- Pivot between a hydraulic cylinder's rod and the boom of a robot arm.
- The boom is 80 mm wide. On each side the pin is supported from 15.9 to 40 mm off the centre plane, in reamed 16 mm holes.
- The rod's eye sits in the middle: 30 mm wide, with a 16.03 mm bore. It swings slowly under load.
- The cylinder pushes with 17 kN at most.
- The pin must come out for service from one side, with ordinary spanners.
- On one side a rail runs along the boom, its upper edge 23 mm below the pin's axis.
- Rain and grit, little grease.
- 20 a year.

The load decides the steel. If each side's support acts at its middle, the pin bends with 8,500 × (27.9 − 7.5) = 173 N m. On 16 mm that is about 430 MPa, too much for a soft stainless steel. I turn the pin from 420, harden it and grind the shank, which also resists wear in the eye. Shear is only 17,000 / (2 × 200) = 43 MPa.

The shank is 15.96 mm, so it slides into the reamed holes by hand. A 24 mm head, 4 mm thick, stops it on one side and clears the rail. A plain round head would leave nothing to hold the pin by while the screw in its other end is turned, so the head has two flats, 19 mm apart, for a spanner. Laid along the boom, the spanner clears the rail too: its jaws reach about 21 mm from the pin's axis.

The other end has an M8 thread for a screw and washer. The shank is 81.5 mm long, 1.5 more than the boom's width, so that the washer tightens against the pin and does not squeeze the boom. The boom is an extruded tube, which may come 0.9 mm over its 80 mm, and paint adds up to 0.2 mm. Against that 1.1 mm, an extra 0.2 mm would be far too little, and 1 mm could still fall 0.1 mm short. The thread is 16 mm deep, and its drilled hole ends before the loaded edge of the eye, where the pin must be solid.

The part in build123d (millimetres):

```python
"""Boom rod pin. Its head bears on the boom's side at z = 0, 40 mm off the centre plane; the shank runs towards -z."""

import math
from build123d import *

ROD_PIN_D = 16
PIN_PLAY = 0.04
BOOM_SIDE = 80
PITCH = {3: 0.5, 4: 0.7, 5: 0.8, 6: 1, 8: 1.25, 10: 1.5, 12: 1.75, 16: 2}  # ISO 261 coarse
CUT = Mode.SUBTRACT


def spot(axis, p, level):
    return Vector({"x": (level, p[0], p[1]), "y": (p[0], level, p[1]), "z": (p[0], p[1], level)}[axis])


def turned(profile, axis="z", points=((0, 0),), mode=Mode.ADD):
    """Revolves a profile of (diameter, level); a third number chamfers that corner."""
    at, section = [Vector(p[0] / 2, 0, p[1]) for p in profile], []
    for k, p in enumerate(profile):
        section += [at[k] + (at[n % len(at)] - at[k]).normalized() * p[2] for n in (k - 1, k + 1)] if len(p) > 2 else [at[k]]
    solid = revolve(Face(Wire.make_polygon(section)), Axis.Z, mode=Mode.PRIVATE)
    add([Plane(spot(axis, p, 0), z_dir=spot(axis, (0, 0), 1)) * solid for p in points], mode=mode)


def tapped(d, axis, points, a, b):
    """Blind threads from a to b, drilled three pitches deeper."""
    way, core = math.copysign(1, b - a), d - PITCH[d]
    floor = b + way * 3 * PITCH[d]
    turned([(0, a), (d, a), (d, b), (core, b), (core, floor), (0, floor + way * 0.3 * core)], axis, points, CUT)


BOOM_PIN_L = BOOM_SIDE + 1.5  # the washer seats on the pin's end, clear of the widest tube and its paint
d = ROD_PIN_D
length = BOOM_PIN_L
head = 24
flats = 19  # across the head, for a spanner
thread = 8

with BuildPart() as p:
    turned([(0, -length), (d - PIN_PLAY, -length, 1), (d - PIN_PLAY, 0), (head, 0), (head, 4, 1), (0, 4)])
    tapped(thread, "z", [(0, 0)], -length, 16 - length)
    with PolarLocations(flats / 2 + 5, 2):  # the flats; the shank is narrower and stays whole
        Box(10, 2 * head, 10, mode=CUT)

result = p.part
```
